- Drives the first gear stage of a robot's upright axis, straight from a servomotor.
- Motor shaft: 19 mm across, 45 mm long from the motor's flange, with a 6 mm key whose top is 11.9 mm from the centre.
- Mating wheel: module 1.5, 110 teeth, 20° pressure angle, 105 mm from the shaft's centre. Its teeth lie 34 to 48 mm from the motor's flange.
- Motor and gear go in together through a 50 mm round opening.
- Torque: 4.8 N m steady, about 13 N m at peak, reversing, at up to 5,000 rpm.
- Runs in grease and must not creep along the shaft.
- 120 a year.

At 105 mm centres the wheel leaves 30 teeth for this gear. Its tip diameter is 48 mm, which just passes the 50 mm opening. At peak the teeth carry 13 / 0.0225 = 580 N. Over a 14 mm face that bends them with about 580 / (14 x 1.5 x 0.36) = 77 MPa, so wear matters more than strength. Hence 42CrMo4, hobbed, with induction-hardened teeth and a ground bore.

The teeth lie at the shaft's far end, and the shaft stops 3 mm short of their outer face. A 24 mm hub, 41 mm across, reaches back toward the motor and brings the grip on the shaft to 35 mm. The broached keyway runs right through. An M4 set screw in the hub bears on the key and stops the gear from creeping. The teeth are 0.08 mm thin, for running play.

CAD program (CadQuery, mm):

```python
"""J1 pinion. z = 0 is the teeth's outer face, 48 mm from the motor's flange; z runs back toward the motor."""

import math
import cadquery as cq

LEAD_IN = 0.5
shaft, key = 19, 6
module, pinion, width, hub = 1.5, 30, 14, 24
BACKLASH = 0.08


def polar(r, angle):
    return r * math.cos(math.radians(angle)), r * math.sin(math.radians(angle))


def involute(module, teeth):
    """A spur gear's outline, 20 degrees, with a tooth on +x."""
    pitch = module * teeth / 2
    base, tip, root = pitch * math.cos(math.radians(20)), pitch + module, pitch - 1.25 * module
    roll = lambda r: math.tan(a := math.acos(min(base / r, 1))) - a
    half = lambda r: math.degrees((math.pi * module / 2 - BACKLASH) / (2 * pitch) + roll(pitch) - roll(r))
    at = lambda r, side, n: polar(r, 360 * n / teeth + side * half(r))
    start = max(base, root)
    gear = cq.Workplane("XY").moveTo(*at(root, 1, -1))
    for k in range(teeth):
        gear = gear.lineTo(*at(root, -1, k))
        if start > root:
            gear = gear.lineTo(*at(start, -1, k))
        gear = (
            gear.threePointArc(at(pitch, -1, k), at(tip, -1, k))
            .lineTo(*at(tip, 1, k))
            .threePointArc(at(pitch, 1, k), at(start, 1, k))
        )
        if start > root:
            gear = gear.lineTo(*at(root, 1, k))
    return gear.close()


pinion_hub = math.floor(module * (pinion - 2.5) - 0.2)
key_top = shaft / 2 + 0.4 * key

length = width + hub
keyway = cq.Workplane("XY").box(key_top + 0.2, key, length, centered=(False, True, False))
set_screw = cq.Workplane("YZ").center(0, width + hub / 2).circle(4 / 2).extrude(pinion_hub)

result = (
    involute(module, pinion)
    .extrude(width)
    .faces(">Z")
    .workplane(origin=(0, 0, 0))
    .circle(pinion_hub / 2)
    .extrude(hub)
    .faces(">Z")
    .workplane(origin=(0, 0, 0))
    .hole(shaft)
    .faces(">Z")
    .edges(cq.selectors.RadiusNthSelector(0))
    .chamfer(LEAD_IN)
    .cut(keyway)
    .cut(set_screw)
)
```
